A levelling rod's eye turns on a sealed ball bearing, 8 x 16 x 5 mm, but the pin through it measures only 6 mm. The tightest joint sits in a slot 8.06 mm wide, and the eye round the bearing is 7 mm thick. Wanted is a piece, used once from each side of the bearing, that fills the gap round the pin and lets the slot's walls clamp the inner ring while the eye stays free. The inner ring's face is about 10.5 mm across. The joint carries 430 N, and nothing may lie loose when the rod is swung into its slot. Quantity: 800 a year.

Two shouldered bushes, pressed in from either side, do the job and stay with the bearing when the rod is handled. Each has a spigot 8.005 mm in diameter, a light press in the inner ring, and a bore of 6.02 mm for the pin.

The collar is 1.5 mm thick, so the stack measures 5 + 2 x 1.5 = 8 mm. It enters the 8.06 mm slot freely and closes up when the pin is tightened. The eye then has half a millimetre on each side. At 10 mm across, the collar bears on the inner ring only. The spigots are 2.3 mm long; two of them leave 0.4 mm between their ends, so the collars always seat first.

The wall is only 1 mm thick and the part sees wiping down, so I turn it from 303 stainless bar, which cuts cleanly and needs no plating on its fits. A 0.5 mm chamfer on the collar leads the joint into its slot.

CAD program (CadQuery, mm):

```python
"""Rod bush. Two are pressed into each rod bearing; their chamfers lead the eye into its slot. Z = 0 bears on the inner ring."""

import cadquery as cq

LEAD, SMALL_LEAD = 0.5, 0.3  # lead-in chamfers
ROD_BEARING = (8, 16, 5)
COLLAR_D, COLLAR_T, ROD_BORE = 10, 1.5, 6.02  # what bears on a rod bearing's inner ring, and its bore for the pin
BUSH_SPIGOT = 2.3
BUSH_PRESS = 0.005

spigot, collar = (ROD_BEARING[0] + BUSH_PRESS) / 2, COLLAR_D / 2
bush = (
    cq.Workplane("XZ")
    .polyline([(0, -BUSH_SPIGOT), (spigot - SMALL_LEAD, -BUSH_SPIGOT), (spigot, SMALL_LEAD - BUSH_SPIGOT), (spigot, 0), (collar, 0),
               (collar, COLLAR_T - LEAD), (collar - LEAD, COLLAR_T), (0, COLLAR_T)])
    .close()
    .revolve(360, (0, 0, 0), (0, 1, 0))
    .faces(">Z").workplane(origin=(0, 0, COLLAR_T))
    .hole(ROD_BORE)
    .faces(">Z").edges(cq.selectors.RadiusNthSelector(0))
    .chamfer(SMALL_LEAD)
)

result = bush
```
